A rover carries its metal-search loop on a boom with two hinges, set by hand. This part is the fixed half of one hinge. Datum: the hinge axis, which runs across the rover.

- Frame: a tube 20 mm high, its front face 42 mm behind the axis and centred on it in height. Two M5 bolts, 23 mm to each side of the hinge's middle.
- Boom's leaf: 12 mm thick, 36 mm across, with a rubber washer, 24 x 2, on each face.
- Hinge bolt: M6 x 40 carriage bolt, with a square neck 6 mm wide and 4 long, and a wing nut.
- The boom swings through 136° and must not loosen the nut as it turns.
- A knock must let the hinge slip, not break it: it slips at up to 13 N m.
- Outdoors. Two a year.

If the wing nut bore on the moving leaf, every swing would turn it. So the bracket is a fork: bolt head and nut both press on cheeks that stand still. A square recess, 6.5 mm wide, holds the bolt's neck.

The cheeks are 16 mm apart, for the leaf and two washers, and 6 mm thick, which leaves thread for the nut on a 40 mm bolt. There is no stop, so a knock turns the boom against friction alone.

At 13 N m the two necks, each 6 x 20 mm, see 13,000 / 800 = 16 MPa, about a third of what PETG bears. That holds only along the layers. The piece is therefore printed solid and lying down, so that the layers run along the neck.

The foot is 10 mm thick, as high as the frame tube and 62 mm long, which leaves 8 mm beyond each bolt. The leaf's round end clears it by 14 mm.

The model, in build123d:

```python
"""Boom bracket."""

from functools import cache
from build123d import *

BOX = 20
NOSE_X = 320
PIPE_D = 20
BOOM_X = 362
KNUCKLE_D = 36
KNUCKLE_T = 12
FRICTION_T = 2
CHEEK_T = 6
KNUCKLE_NECK = 21
FORK_IN = KNUCKLE_T / 2 + FRICTION_T
FORK_OUT = FORK_IN + CHEEK_T
BRACKET_FOOT_T = 10
BRACKET_BOLT_Y = 23
BOLT_SQUARE = (6, 4)
CUT = Mode.SUBTRACT


def rod(d, start, end, mode=Mode.ADD):
    """A cylinder from point to point."""
    way = Vector(end) - Vector(start)
    with Locations(Plane(start, z_dir=way)):
        Cylinder(d / 2, way.length, align=(Align.CENTER, Align.CENTER, Align.MIN), mode=mode)


def disc(d, z0, z1, at=(0, 0), mode=Mode.ADD):
    rod(d, (*at, z0), (*at, z1), mode)


def holes(d, places, z0, z1):
    for place in places:
        disc(d, z0, z1, place, CUT)


def slab(xs, ys, zs, mode=Mode.ADD):
    """A box between pairs of coordinates."""
    with Locations(tuple(sum(pair) / 2 for pair in (xs, ys, zs))):
        Box(*(abs(b - a) for a, b in (xs, ys, zs)), mode=mode)


def knuckle_blade(hand, z0, z1):
    """A leaf of the boom's friction hinge about z, with its neck toward hand * x."""
    disc(KNUCKLE_D, z0, z1)
    slab((0, hand * (KNUCKLE_NECK + 6)), (-PIPE_D / 2, PIPE_D / 2), (z0, z1))
    holes(6.4, [(0, 0)], z0, z1)


@cache
def make_boom_bracket():
    """A fork: the bolt's head and the wing nut both bear on cheeks that stand still, so the boom can't turn the nut.
    It has no stop: a knock on the loop folds the boom back against the friction."""
    back, half, square = NOSE_X - BOOM_X, BRACKET_BOLT_Y + 8, (BOLT_SQUARE[0] + 0.5) / 2
    with BuildPart() as bracket:
        for s in (-1, 1):
            knuckle_blade(-1, s * FORK_IN, s * FORK_OUT)
            slab((back, -KNUCKLE_NECK), (-PIPE_D / 2, PIPE_D / 2), (s * FORK_IN, s * FORK_OUT))
        slab((-square, square), (-square, square), (-FORK_OUT, BOLT_SQUARE[1] + 0.5 - FORK_OUT), CUT)  # keeps the bolt from turning
        slab((back, back + BRACKET_FOOT_T), (-BOX / 2, BOX / 2), (-half, half))
        for z in (-BRACKET_BOLT_Y, BRACKET_BOLT_Y):
            rod(5.5, (back, 0, z), (back + BRACKET_FOOT_T, 0, z), CUT)
    return bracket.part


result = make_boom_bracket()
```
